- Covers the middle of a mobile robot's wheel on the outside. It is the widest point of the robot, so it meets door frames first and has to be cheap to replace.
- Datum: the outer face of the steel ring that it lies on, flat out to radius 60 mm.
- In the middle, a boss 44 mm across stands 4 mm out.
- Four screw heads, 7.6 mm across and 2.2 mm high, lie on an 86 mm circle, 90 degrees apart.
- Two M3 threads lie opposite each other on a 78 mm circle, starting 2.5 mm below the datum and 6 mm deep. Seen from outside, each lies 33.75 degrees anticlockwise of a screw head. They open into the motor, whose windings begin 10 mm below the datum.
- It turns at up to 190 rpm and carries no load but scrapes.
- Indoors, painted to match the body; 800 a year.

The cap is a wearing part with no load, so ABS will do. At 800 a year it is turned from stock, which saves a mould; the pockets and holes are milled and drilled afterwards.

It is a disc 102 mm across and 6 mm thick, well inside the ring's flat. The outer edge is rounded at 4.5 mm, so that a door frame slides off it.

A recess 44.6 mm across and 4.5 mm deep fits over the boss and centres the cap. Four pockets, 9 mm wide and 3 mm deep, clear the screw heads, so the cap lies flat on the ring.

Two countersunk M3 screws hold it. Their heads are sunk, so nothing stands out to catch. An M3 × 14 passes 6 mm of cap and 2.5 mm of ring and still finds 5.5 mm of thread; an M3 × 16 would touch the windings. The threads open into the motor, so the screws have a dry threadlocker coat, which also seals them, and are renewed at each change. Liquid threadlocker can crack ABS. Two screws are all a worn cap costs to change.

CAD program (FreeCAD, mm):

```python
"""Hub cap."""

import math
import FreeCAD as App
import Part
from FreeCAD import Vector

RING_SCREW_R = 43
CAP_SCREW_R = 39
CAP_SCREW_ANGLE = -11.25
CAP_D, CAP_T, CAP_EDGE, CAP_POCKET, CAP_RECESS = 102, 6, 4.5, (9, 3), (22.3, 4.5)
CLEAR = {3: 3.4, 4: 4.5, 5: 5.5, 6: 6.6}


def circle_of(radius, count, start=0):
    return [(radius * math.cos(a), radius * math.sin(a)) for a in (math.radians(start + 360 * k / count) for k in range(count))]


def countersunk(shape, points, m):
    """Through holes with 90 degree countersinks in the top face."""
    head = 1.12 * m
    for x, y in points:
        shape = shape.cut(Part.makeCylinder(CLEAR[m] / 2, CAP_T + 2, Vector(x, y, -1)))
        shape = shape.cut(Part.makeCone(0, head, head, Vector(x, y, CAP_T - head)))
    return shape


def pierce(shape, points, d, length):
    """Holes from the bottom face upwards."""
    for x, y in points:
        shape = shape.cut(Part.makeCylinder(d / 2, length, Vector(x, y, 0)))
    return shape


RING_BOLTS, CAP_BOLTS = circle_of(RING_SCREW_R, 4, 45), circle_of(CAP_SCREW_R, 2, CAP_SCREW_ANGLE)

cap = Part.makeCylinder(CAP_D / 2, CAP_T)
cap = cap.makeFillet(CAP_EDGE, [e for e in cap.Edges if e.CenterOfMass.z > CAP_T - 0.01])
cap = cap.cut(Part.makeCylinder(*CAP_RECESS))  # centres it on the boss
cap = pierce(cap, RING_BOLTS, *CAP_POCKET)
cap = countersunk(cap, CAP_BOLTS, 3)

result = cap
Part.show(result)
```
